Each drive motor of a small robot car hangs under the deck between two of these plates, one on either face of its gearbox. Take the axle's height as datum.

The deck's top is 14.25 mm above it and its underside 11.25 mm. The openings in the deck are 10.4 mm along the car. The inner plate's is a slot 3.4 mm across, with a bay toward the car's middle for the upper bolt's nut and its spanner. The outer plate's is a notch 4.2 mm deep, open at the deck's edge, which also clears the upper bolt's head. The plate has to go in from above and stay there without a fastener of its own.

Two M3 bolts clamp the plates to the gearbox, at 8.75 mm above and below the datum. The gearbox must sit hard against the deck's underside before they are tightened, whatever the tolerances.

When a motor stalls, the gearbox levers against the deck and pulls a plate down with up to 10 N. Indoors, dry. 8,000 a year.

A plate that drops in from above and hangs by itself is a T. I laser-cut it from 3 mm extruded acrylic sheet, which leaves 0.4 mm of play in the slot. Extruded sheet keeps its thickness within about 0.15 mm; cast sheet may be up to 0.7 mm too thick, and would then not go in.

The stem is 10 mm wide. The head is 15 mm wide and 4 mm high, so each shoulder rests on about 2.3 mm of deck beside the opening.

The bolt holes are 3.4 mm. The 0.4 mm of play round an M3 bolt lets the gearbox be pushed up against the deck first and clamped there. That is only 0.2 mm up or down, so the deck must be of extruded sheet too: the plate hangs from its top and the gearbox bears on its underside, and a deck much more than 0.2 mm too thick would keep the bolts out.

The stem ends 5 mm below the lower hole's centre. That leaves 3.3 mm of acrylic under the hole, the same as at its sides. The section through a hole is 6.6 x 3 = 19.8 mm², so 10 N gives 0.5 MPa.

The corners at the top and the foot are rounded to 2 mm.

The part in CadQuery (millimetres):

```python
"""Motor plate. A T whose head lies on the deck; its origin is level with the axle."""

import cadquery as cq

M3_WIDE_HOLE = 3.4
TYRE_D = 66
BOX_W = 22.5
BOX_HOLE_PITCH = 17.5
AXLE_Z = TYRE_D / 2
SHEET = 3
DECK_UNDER = AXLE_Z + BOX_W / 2
DECK_TOP = DECK_UNDER + SHEET
PLATE_W = 10
PLATE_HEAD_W = 15
PLATE_HEAD_H = 4
PLATE_FOOT = 5

shoulder, foot = DECK_TOP - AXLE_Z, -BOX_HOLE_PITCH / 2 - PLATE_FOOT
head = (
    cq.Workplane("XY")
    .center(0, shoulder + PLATE_HEAD_H / 2)
    .rect(PLATE_HEAD_W, PLATE_HEAD_H)
    .extrude(SHEET)
)
plate = (
    cq.Workplane("XY")
    .center(0, (shoulder + foot) / 2)
    .rect(PLATE_W, shoulder - foot)
    .extrude(SHEET)
    .union(head)
    .edges("|Z")
    .edges("<Y or >Y")
    .fillet(2)
    .faces(">Z")
    .workplane(origin=(0, 0, 0))
    .pushPoints([(0, -BOX_HOLE_PITCH / 2), (0, BOX_HOLE_PITCH / 2)])
    .hole(M3_WIDE_HOLE)  # wide, so that the gearbox is set hard against the deck before the bolts are drawn
)

result = plate
```
